- Encloses a robotic mower's spinning blade from above and around, yet lets standing grass in from the front. It rides with the blade when the cutting height changes.
- Datum: blade axis, z up from the blade's underside, x toward the tail; mm.
- Blade: 250 circle, z 0 to 1.9. Its hub is 43 across, up to z 10. The wall must reach below the blade.
- Carrier: four bosses at radius 30, on the x and y axes, ending at z 16. Between them a skirt, 27 across, reaches down to z 17. Four motor screws, at radius 19 and midway between the bosses, have heads 7 across that reach down to z 15.
- Above: at the highest setting fixed parts begin at z 18.
- Caster: swivels about x −195 and sweeps a 55.5 radius.
- A hex key must reach a clamp screw above the guard, through the area x −80 to −40, y −45 to −25.
- Outer limit: radius 150.
- Load: 120 N upward at the rim, when the mower rides onto a bump; thrown stones.
- Wet grass, sand.
- 4,000 a year.

Room above is short: the guard has 16 mm between the blade's top and the fixed parts. I make it a flat dish of PA6-GF30 with its top at z 17. The plate is 3 mm thick, and 4 mm round the hub. Twelve ribs below it stop at z 10, 8 mm over the blade.

The wall has an inner radius of 135 mm, 10 mm outside the blade's tips, and reaches 5 mm below the blade. In front it becomes a comb with seven slots on each side, about 10 to 11 mm wide and open at the foot, so that grass enters upright.

Toward the caster the rim is scooped out to a radius of 62 mm, 6.5 mm clear of its sweep. The scoop reaches in to 133 mm from the blade's axis, past the wall's inner face. Alone it would leave a gap 27 to 30 mm wide dead ahead, with the blade's tips 8 mm behind it, where fingers can reach in and stones fly out. So a wall about 3 mm thick closes the rim along the scoop, 62 to 65 mm from the caster's axis and down to z −5; it clears the tips by 4.9 mm. A 46 × 28 mm window takes the key. It breaks one rib over 47 mm of its length, so eleven run whole.

Four screws hold the guard from below, with their seats sunk over the bosses. Under 120 N at the rim, 107 mm outside the nearest screw, the farthest one is pulled with about 140 N. All openings lie in the mould's pull, so no slide is needed.

The part in FreeCAD (millimetres):

```python
"""Blade guard. Rides on the cutter, so that its wall reaches below the blade at every height; a comb in front lets the grass in."""

import math
import FreeCAD as App
import Part
from FreeCAD import Vector

WALL = 3
DRAFT, CORE_DRAFT = 1, 0.6  # on walls, and on ribs, bosses and cored holes
SIDES = (-1, 1)
BLADE_X = -110
CASTER_X = -305
BIG = (4.2, 13, 3.3, 4.6, 8.4)
RIB_T = 2.2
GUARD_R, GUARD_TOP, GUARD_FOOT, GUARD_HUB, GUARD_RIBS, GUARD_RIB_Z = 135, 17, -5, (24, 38), 12, 10
GUARD_SCREW_R, GUARD_SEAT_Z, GUARD_SLOTS, GUARD_SLOT, GUARD_PITCH, CASTER_SWEEP = 30, 16, 7, 11, 8, 62
KEY_HOLE_AT, KEY_HOLE = (-60, -35), (46, 28)  # for the key of the height clamp


def lean(height, degrees=DRAFT):
    return height * math.tan(math.radians(degrees))


def polar(r, angles):
    return [(r * math.cos(math.radians(a)), r * math.sin(math.radians(a))) for a in angles]


def peg(d, tip, root, at=(0, 0), degrees=DRAFT):
    """A drafted round body, d across at its tip."""
    ends = [(tip, d / 2), (root, d / 2 + lean(abs(root - tip), degrees))]
    (z0, r0), (z1, r1) = sorted(ends)
    cone = Part.makeCone(r0, r1, z1 - z0, Vector(*at, z0))
    return cone.rotated(Vector(*at, 0), Vector(0, 0, 1), 180)  # seam on the -x side


def bore(d, z0, z1, at=(0, 0)):
    return Part.makeCylinder(d / 2, z1 - z0, Vector(*at, z0))


def rounded(size, radius, by, z):
    """A rounded rectangle, moved outward, at a height."""
    x, y = size[0] / 2 - radius, size[1] / 2 - radius
    arcs = []
    for k, (cx, cy) in enumerate([(x, y), (-x, y), (-x, -y), (x, -y)]):
        points = polar(radius + by, (90 * k, 90 * k + 45, 90 * k + 90))
        arcs.append([Vector(cx + px, cy + py, z) for px, py in points])
    edges = []
    for k, arc in enumerate(arcs):
        edges.append(Part.Arc(*arc).toShape())
        edges.append(Part.LineSegment(arc[2], arcs[(k + 1) % 4][0]).toShape())
    return Part.Wire(edges)


def stack(size, radius, *levels):
    """A body on such an outline, through levels of (outset, z)."""
    return Part.makeLoft([rounded(size, radius, by, z) for by, z in levels], True, True)


def rib(a, b, thick, tip, root, degrees=CORE_DRAFT):
    """A drafted wall from a to b in plan, so thick at its tip."""
    way = (Vector(*b, 0) - Vector(*a, 0)).normalize()
    side, wires = Vector(-way.y, way.x, 0), []
    for z in (tip, root):
        more = lean(abs(z - tip), degrees)
        p, q, half = Vector(*a, z) - way * more, Vector(*b, z) + way * more, thick / 2 + more
        corners = [p - side * half, q - side * half, q + side * half, p + side * half]
        wires.append(Part.makePolygon(corners + corners[:1]))
    return Part.makeLoft(wires, True, True)


def guard_screws():
    return polar(GUARD_SCREW_R, range(0, 360, 90))


under, (hole, hub), outer = GUARD_TOP - WALL, GUARD_HUB, GUARD_R + WALL + 0.4
profile = [(hole, GUARD_TOP), (hole + 0.1, under - 1), (hub - 1, under - 1), (hub, under),
           (GUARD_R - 1.5, under), (GUARD_R, under - 1.5), (GUARD_R + 0.3, GUARD_FOOT),
           (outer - 0.4, GUARD_FOOT), (outer, GUARD_TOP)]
# drawn on the -x side, so that the seam of the wall falls in the caster's scoop
outline = Part.makePolygon([Vector(-r, 0, z) for r, z in profile + profile[:1]])
guard = Part.Face(outline).revolve(Vector(0, 0, 0), Vector(0, 0, 1), 360)

guard = guard.multiFuse([rib(*polar(hub - 2, [a]), *polar(GUARD_R + 1, [a]), RIB_T, GUARD_RIB_Z, under + 1)
                         for a in range(0, 360, 360 // GUARD_RIBS)])

slots = []
for k in range(GUARD_SLOTS):
    turn = 180 - GUARD_PITCH * (k + 2)
    for s in SIDES:
        slots.append(rib(*polar(GUARD_R - 2.5, [s * turn]), *polar(outer + 2, [s * turn]),
                         GUARD_SLOT - 0.8, under, GUARD_FOOT - 1, DRAFT))
guard = guard.cut(slots)

caster_at = (CASTER_X - BLADE_X, 0)
rim = peg(2 * (CASTER_SWEEP + WALL), GUARD_FOOT, under + 1, caster_at)
rim = rim.common(bore(2 * GUARD_R + 2, GUARD_FOOT - 1, GUARD_TOP))
guard = guard.fuse(rim)  # closes the rim along the caster's scoop
guard = guard.cut(peg(2 * CASTER_SWEEP, GUARD_TOP + 1, GUARD_FOOT - 1, caster_at))

key_hole = stack(KEY_HOLE, 8, (0, GUARD_TOP + 1), (0.2, GUARD_RIB_Z - 1))
guard = guard.cut(key_hole.translated(Vector(*KEY_HOLE_AT, 0)))

for at in guard_screws():
    guard = guard.cut(bore(BIG[3], under - 2, GUARD_TOP, at))
    guard = guard.cut(peg(BIG[4] + 0.3, GUARD_SEAT_Z, GUARD_TOP + 1, at, 15))

result = guard.removeSplitter()
Part.show(result)
```
